This part clamps the upper edge of a 4 mm rubber skirt, 330 mm wide, against a mower deck. Four M6 bolts with 12 mm washers pass through it at 96 mm pitch, 17 mm below the skirt's top edge, and each runs through a steel sleeve in the rubber, 9 mm inside, 12 mm outside and 3.5 mm long, on which the part must bottom. It lies on the deck's outside, brushing past stems and posts and within reach of hands, and 600 are needed a year.

Four bolts have to press evenly on 330 mm of rubber, so the part is a flat strip of 3 mm S235, as long as the skirt. The sleeves stop it 3.5 mm from the deck, which squeezes the 4 mm rubber by an eighth however hard the bolts are tightened.

It is 30 mm high with its top edge level with the skirt's, so it grips 13 mm below the bolts' line as well as 17 mm above.

The holes are 6.6 mm, which leaves a ring of metal on each 12 mm sleeve. Outline and holes come off the laser in one pass, with no bend or thread. Corners have a 2 mm radius and the edges are brushed round, for hands and for the powder coat, which is red to mark the deck's edge.

The part in build123d (millimetres):

```python
"""Short strip. Its top edge, level with the skirt's, is at y = 118; z = 0 is the face that lies on the sleeves."""

from build123d import *

CLEAR = {3: 3.4, 4: 4.5, 5: 5.5, 6: 6.6, 8: 9.0, 10: 10.5}
UP = (0, 0, 1)
DECK_TOP = 118
SHEET = 3
SHORT_STRIP = (330, 30)
SHORT_BOLTS = [(96 * (k - 1.5), DECK_TOP - 17) for k in range(4)]


def face_of(points, radius=0):
    """A flat face inside these corners."""
    face = Face(Wire.make_polygon([Vector(*p) for p in points]))
    face = face if face.normal_at().Z > 0 else -face
    return face.fillet_2d(radius, face.vertices()) if radius else face


def half_section(outline):
    """The (radius, z) outline of a round piece, to be revolved."""
    return Plane.XZ * face_of(outline)


def drill(holes):
    for h in holes:
        r, bore = h["d"] / 2, h.get("ream", h["d"]) / 2
        wall = [(h["tap"] / 2, 0), (h["tap"] / 2, h["tap_depth"]), (r, h["tap_depth"]), (r, h["depth"])] if "tap" in h else [(bore, 0), (bore, h["depth"])]
        if "countersink" in h:
            wall[:1] = [(h["countersink"] / 2, 0), (wall[0][0], h["countersink"] / 2 - wall[0][0])]
        outline = [(0, -0.5), (wall[0][0], -0.5), *wall, (0, h["depth"] + h.get("point", 0.6) * r)]
        plane = Plane(h["at"], z_dir=h["along"])
        revolve(plane * half_section(list(dict.fromkeys(outline))), Axis(h["at"], h["along"]), mode=Mode.SUBTRACT)


def band_outline(width, low, high, radius=0, bolts=(), d=0):
    """An upright strip, drawn with its height along y."""
    with BuildSketch() as strip:
        add(face_of([(-width / 2, low), (width / 2, low), (width / 2, high), (-width / 2, high)], radius))
        if bolts:
            with Locations(*bolts):
                Circle(d / 2, mode=Mode.SUBTRACT)
    return strip.sketch


outline = band_outline(SHORT_STRIP[0], DECK_TOP - SHORT_STRIP[1], DECK_TOP, 2, SHORT_BOLTS, CLEAR[6])
t = SHEET
holes = ()

with BuildPart() as plate:
    extrude(outline, t, dir=UP)
    drill(holes)

result = plate.part
```
